- Presses a limit switch shortly before a slow machine axis meets its end stop, and keeps it pressed up to the stop.
- The switch has a roller plunger, roller 12 mm in diameter and 5 mm wide, that moves square to the travel. It trips after 2 mm and bottoms at 6 mm.
- Datum: the flat steel face that carries the striker, 8 or 10 mm thick. The free roller's tip stands 15.5 mm off it, give or take 4 mm by machine.
- Shims from 0 to 8 mm under the striker take up that scatter.
- At the end stop the roller stands over the striker's middle.
- Speed: 33 mm/s at most. Indoors, dusty.
- 96 a year; one kind serves both ends of both axes.

The plunger has to stop between its trip and its bottom: 4.5 mm of press is well past the one and 1.5 mm short of the other. With the usual 4 mm shim that calls for a striker 16 mm high.

Its ends drop to 10 mm, which is 1.5 mm under the free roller, so the roller always meets a ramp and never a square end. Each ramp falls 6 mm over 15, about 22 degrees. The switch trips some 37 mm before the stop, and the 60 mm flat then holds it down.

I saw it from 20 mm wide S235 flat bar, 90 mm long, mill the ramps and zinc plate it. Two M5 countersunk screws, 44 mm apart, keep their heads below the roller's path. Both ends are alike, so it can't be fitted the wrong way round.

The model, in FreeCAD:

```python
"""Striker. A cam with two ramps, for a limit switch."""

import FreeCAD as App
import Part
from FreeCAD import Vector

CLEAR = {4: 4.5, 5: 5.5, 6: 6.6, 8: 9, 10: 11, 12: 13.5, 16: 17.5}
SINK = {5: 11.6, 6: 15.4, 8: 18.3, 10: 22.8, 12: 27.3}  # ISO 10642 heads lie under the face
STRIKER_L = 90
STRIKER_FLAT = 60
STRIKER_H = 16
STRIKER_TOE = 10
STRIKER_W = 20
STRIKER_SCREWS = 44
SIDES = (-1, 1)


def pair(place, apart):
    """Two places on the x of a place."""
    return [place + Vector(side * apart / 2, 0, 0) for side in SIDES]


profile = [
    (-STRIKER_L / 2, 0),
    (STRIKER_L / 2, 0),
    (STRIKER_L / 2, STRIKER_TOE),
    (STRIKER_FLAT / 2, STRIKER_H),
    (-STRIKER_FLAT / 2, STRIKER_H),
    (-STRIKER_L / 2, STRIKER_TOE),
]
points = [Vector(x, -STRIKER_W / 2, z) for x, z in profile]
striker = Part.Face(Part.makePolygon(points + points[:1])).extrude(Vector(0, STRIKER_W, 0))

down = Vector(0, 0, -1)
for place in pair(Vector(0, 0, STRIKER_H), STRIKER_SCREWS):
    striker = striker.cut(Part.makeCylinder(CLEAR[5] / 2, STRIKER_H, place, down))
    # A 90 degree countersink is as deep as its radius
    striker = striker.cut(Part.makeCone(SINK[5] / 2, 0, SINK[5] / 2, place, down))

result = striker
Part.show(result)
```
